A restaurant robot holds its tray on two fixed arms. Each has a steel core inside a two-part cover, and this is the outward half. Sizes are in mm along the arm from the shoulder's centre, and in depth from the seam.

- Seam outline, shared with the inner half and symmetrical about the arm: a shoulder block 138 × 104, an upper arm 52 wide, and a forearm that widens from 64 at 262 to a round hand of 96 at 428.
- Core: a 20 square tube, up to 26.5 deep; a shoulder saddle 84 × 54, up to 33 deep; a wrist plate 50 wide at 458, also 33 deep.
- Four M6 cap screws, heads 10 across, on a 50 circle at the shoulder. They must be reached from outside with the cover closed.
- Carries none of the tray's load, but is gripped, knocked and wiped.
- 400 a year, for left and right arms.

The core does the carrying, so this cover only needs to look smooth and survive knocks. ABS, vacuum-formed and painted, suits 400 a year without the price of an injection mould. The outline is symmetrical, so one tool serves both arms.

All sides lean in by 3°, which lets the shell leave its tool, and the outer edges are rounded to 4.5 mm, so the sheet doesn't thin at sharp corners. The wall is 3 mm.

Depths follow the core. The shoulder is 38 mm deep outside and 35 inside, 2 mm over the saddle. The upper arm drops to 35 mm, and the forearm is 47 mm deep.

Four 12 mm holes over the shoulder screws pass their 10 mm heads and a straight driver; plugs can close them. The rim stands 0.09 mm back from the seam plane, half the gap for the cement.

The model, in FreeCAD:

```python
"""Outer arm shell."""

import FreeCAD as App
import Part
from FreeCAD import Vector
from math import acos, atan2, cos, pi, radians, sin, tan

WALL = 3
ARM_LENGTH = 428
ARM_DRAFT = 3
BLOCK_L, BLOCK_H, BLOCK_R, BLOCK_OUT = 138, 104, 13, 38
UPPER_H, UPPER_OUT = 52, 35
ELBOW_AT, ELBOW_H, ELBOW_R, FOREARM_OUT = 262, 64, 9, 47
HAND_R, ARM_EDGE = 48, 4.5
CEMENT_GAP = 0.18  # between the two shells of an arm
FLANGE_BOLTS = 25
ACCESS_HOLE = 12


def ring_of(radius, count, start=45):
    return [Vector(radius * cos(radians(start + 360 * k / count)), radius * sin(radians(start + 360 * k / count)), 0) for k in range(count)]


def line(start, end):
    return Part.LineSegment(start, end).toShape()


def arc(start, middle, end):
    return Part.Arc(start, middle, end).toShape()


def rounded_rectangle(x, length, width, radius):
    """A rounded rectangle centred on (x, 0)."""
    corners = []
    for k, (sx, sy) in enumerate([(1, 1), (-1, 1), (-1, -1), (1, -1)]):
        centre = Vector(x + sx * (length / 2 - radius), sy * (width / 2 - radius), 0)
        corners.append([centre + Vector(cos(radians(a)), sin(radians(a)), 0) * radius for a in (90 * k, 90 * k + 45, 90 * k + 90)])
    edges = []
    for k, corner in enumerate(corners):
        edges.append(arc(*corner))
        edges.append(line(corner[2], corners[(k + 1) % 4][0]))
    return Part.Wire(edges)


def arm_plan(part, inset):
    """The side view of one part of the arm, at the seam."""
    if part == "block":
        return rounded_rectangle(0, BLOCK_L - 2 * inset, BLOCK_H - 2 * inset, BLOCK_R - inset)
    if part == "upper":
        return rounded_rectangle(ELBOW_AT / 2 + 20, ELBOW_AT - 2 * inset, UPPER_H - 2 * inset, BLOCK_R - inset)
    hand = Vector(ARM_LENGTH, 0, 0)
    elbow = Vector(ELBOW_AT + ELBOW_R, ELBOW_H / 2 - ELBOW_R, 0)
    small, large = ELBOW_R - inset, HAND_R - inset
    reach = hand - elbow
    flare = atan2(reach.y, reach.x) + acos((small - large) / reach.Length)
    out = Vector(cos(flare), sin(flare), 0)
    bend = (flare + pi) / 2
    top = [hand + out * large, elbow + out * small, elbow + Vector(cos(bend), sin(bend), 0) * small, elbow - Vector(small, 0, 0)]
    low = [Vector(p.x, -p.y, 0) for p in top]
    return Part.Wire([
        arc(low[0], Vector(ARM_LENGTH + large, 0, 0), top[0]),
        line(top[0], top[1]),
        arc(top[1], top[2], top[3]),
        line(top[3], low[3]),
        arc(low[3], low[2], low[1]),
        line(low[1], low[0]),
    ])


def drafted(part, inset, height, edge):
    base = arm_plan(part, inset)
    top = arm_plan(part, inset + height * tan(radians(ARM_DRAFT)))
    top.translate(Vector(0, 0, height))
    block = Part.makeLoft([base, top], True, True)
    return block.makeFillet(edge, [e for e in block.Edges if e.CenterOfMass.z > height - 0.01])


def arm_body(inset=0):
    """Shoulder block, upper arm, forearm and hand on one side of the seam, standing on z = 0."""
    heights = {"block": BLOCK_OUT, "upper": UPPER_OUT, "forearm": FOREARM_OUT}
    block, *others = [drafted(part, inset, height - inset, ARM_EDGE - inset) for part, height in heights.items()]
    return block.multiFuse(others).removeSplitter()


shell = arm_body().cut(arm_body(WALL))
shell = shell.cut(Part.makeBox(600, 200, 1 + CEMENT_GAP / 2, Vector(-100, -100, -1)))
for position in ring_of(FLANGE_BOLTS, 4):  # a straight driver reaches the shoulder's screws through these
    shell = shell.cut(Part.makeCylinder(ACCESS_HOLE / 2, BLOCK_OUT, position))

result = shell.removeSplitter()
Part.show(result)
```
